Inside a pool robot's sealed case the lithium pack lies above two motors. Give it a floor that also stops the motors' tails from whipping up when the robot is dropped.

Datum: the tops of four bosses in the case, at x ±44, y ±40, with pilots for 2.9 mm screws. The motors are 42 mm across, 390 g each, on an axis along x, 23 mm below the datum. They are held only at their outer faces, x ±78, and reach in to x ±12. The pack is 111 x 68 x 19.5 mm and 305 g. Its protection board stands 3.5 mm out of the +y side, for x within ±28. A carrier for the electronics stands on this part over the same four screws, on 9.2 mm feet. The case's walls are at x ±60.6, y ±45.6. Four motor leads of 2 mm must get past to the top. 40,000 a year.

One plate does both jobs. It is 2.5 mm thick and 116 x 73 mm, and lies on the bosses, 2 mm above the motors. Only four ears reach out to the screws at y ±40. Between them some 9 mm stays open to the case's wall, where the motor leads come up.

The motors are firm at their outer ends, so I catch the inner ones: under the plate at x ±24 two ribs are hollowed to the motors' curve with 0.3 mm clearance. In normal running they touch nothing and pass on no hum; in a fall the tail meets them almost at once.

On top, a 12 mm rib at each end and four 8 mm ribs along the sides keep the pack in place, with 0.1 to 0.2 mm of play. The side ribs start at x ±30, which clears the protection board.

PC-ABS of grade V0 is tough and goes out by itself once a small flame is taken away, though a burning lithium cell would burn it too. The part is injection moulded and all its ribs draw straight.

CAD program (CadQuery, mm):

```python
"""Motor cradle. Lies over both motors and carries the pack.

Z counts up from the ground under the robot's wheels; the brief's datum, the tops of the bosses, is at z = 136 (DECK_Z).
"""

import cadquery as cq

JET_Z = 113  # the motors' axis
SIGNS = (-1, 1)
QUARTERS = [(sx, sy) for sx in SIGNS for sy in SIGNS]
CLEAR_SMALL = 3.2
CASE_X = 64
DECK_Z, DECK_T, DECK_SCREW = 136, 2.5, (44, 40)
PACK = (111, 68, 19.5)  # six 18650 cells side by side
MOTOR_D = 42
SADDLE_X = 24
DRAFT = 1.0


def blocks(centres, size_x, size_y, z0, z1):
    """Ribs or pads with their roots at z0, drawing in toward z1."""
    up = 1 if z1 > z0 else -1
    root = cq.Plane(origin=(0, 0, z0), xDir=(1, 0, 0), normal=(0, 0, up))
    return cq.Workplane(root).pushPoints(centres).rect(size_x, size_y).extrude(abs(z1 - z0), taper=DRAFT)


def saddles(root, tip, half):
    """Two ribs that stand 0.3 clear of the motors' tails."""
    motors = cq.Workplane("YZ", origin=(0, 0, JET_Z)).circle(MOTOR_D / 2 + 0.3).extrude(CASE_X, both=True)
    return blocks([(s * SADDLE_X, 0) for s in SIGNS], 2.6, 2 * half, root, tip).cut(motors)


def deck_plan(half_x):
    """A plate between the side walls, with an ear for each of the four screws."""
    x, y = DECK_SCREW
    half_y = PACK[1] / 2 + 2.3
    corner, ear = 4, 5
    plan = cq.Workplane("XY", origin=(0, 0, DECK_Z)).moveTo(half_x, corner - half_y)
    for s in (1, -1):
        plan = plan.lineTo(s * half_x, s * (half_y - corner)).tangentArcPoint(
            (s * (half_x - corner), s * half_y), relative=False
        )
        for ear_x in (x, -x):
            plan = (
                plan.lineTo(s * (ear_x + ear), s * half_y)
                .lineTo(s * (ear_x + ear), s * y)
                .threePointArc((s * ear_x, s * (y + ear)), (s * (ear_x - ear), s * y))
                .lineTo(s * (ear_x - ear), s * half_y)
            )
        plan = plan.lineTo(s * (corner - half_x), s * half_y).tangentArcPoint(
            (-s * half_x, s * (half_y - corner)), relative=False
        )
    return plan.close()


top = DECK_Z + DECK_T

deck = deck_plan(PACK[0] / 2 + 2.6).extrude(DECK_T, taper=DRAFT)

# keeps the pack
end_walls = blocks([(s * (PACK[0] / 2 + 1.2), 0) for s in SIGNS], 2, 52, top - 0.5, top + 12)
side_walls = blocks(
    [(sx * 33.5, sy * (PACK[1] / 2 + 1.05)) for sx, sy in QUARTERS], 7, 1.9, top - 0.5, top + 8
)

screw_holes = (
    cq.Workplane("XY", origin=(0, 0, DECK_Z - 1))
    .pushPoints([(sx * DECK_SCREW[0], sy * DECK_SCREW[1]) for sx, sy in QUARTERS])
    .circle(CLEAR_SMALL / 2)
    .extrude(DECK_T + 2, taper=-DRAFT)
)

result = (
    deck.union(saddles(DECK_Z + 0.5, JET_Z + 12, 21))
    .union(end_walls)
    .union(side_walls)
    .cut(screw_holes)
)
```
